This part anchors the base of the hydraulic cylinder that swings a tunnel sprayer's lance, on the flat top plate of the arm. From the axis of the upright 40 mm pin, the arm's two side plates under that top have their outer faces 35 and 195 mm away to one side; the cylinder's eye is 70 mm high and lies on this part with 1 mm of play, its 115 mm barrel starts 60 mm ahead of the pin and turns through 8°, and a block 100 mm wide, 45 to 95 mm behind the pin, stands on this part and carries the upper lug. The cylinder pulls or pushes along the arm with up to 157 kN, in wet and dust, and 60 are made yearly.

The pin stands 35 mm outside the arm, so the force also twists the arm's top. I let the part reach 195 mm across, over both side plates, so that both carry the load. It is laser-cut from S355 and welded down.

The barrel sets the thickness. Its underside lies 57.5 mm below the cylinder's axis, and the axis lies 36 mm above this part. With 25 mm of plate, the barrel clears the arm's top by 3.5 mm.

For the same reason the plate stops 52 mm ahead of the pin, just short of the barrel. Behind, it runs to 110 mm, which leaves 15 mm for the weld behind the block.

If lug and seat share the force, the hole sees 78,500 / (40 x 25) = 79 MPa. This hole and the lug's are cut at 36 mm and bored to 40 mm in one setting after welding, so that heat can't pull them out of line. A hone would only follow each hole as it lies.

The model, in FreeCAD:

```python
"""Swing seat. It reaches across both of the arm's sides."""

import FreeCAD as App
import Part
from FreeCAD import Vector

ARM_Y = 70
ARM_T = 10
SWING_BASE_AT = (-160, 115)
SWING_SEAT_T = 25
SWING_PIN_D = 40

across = SWING_BASE_AT[1] + ARM_Y + ARM_T
corners = [(-52, -60, 20), (110, -60, 10), (110, across, 20), (-52, across, 20)]  # (x, y, radius)

seat = Part.makeBox(110 + 52, across + 60, SWING_SEAT_T, Vector(-52, -60, -SWING_SEAT_T))
for x, y, r in corners:
    middle = Vector(x, y, -SWING_SEAT_T / 2)
    seat = seat.makeFillet(r, [e for e in seat.Edges if e.CenterOfMass.distanceToPoint(middle) < 0.01])

pin_hole = Part.makeCylinder(SWING_PIN_D / 2, SWING_SEAT_T + 2, Vector(0, 0, -SWING_SEAT_T - 1))
seat = seat.cut(pin_hole)

result = seat
Part.show(result)
```
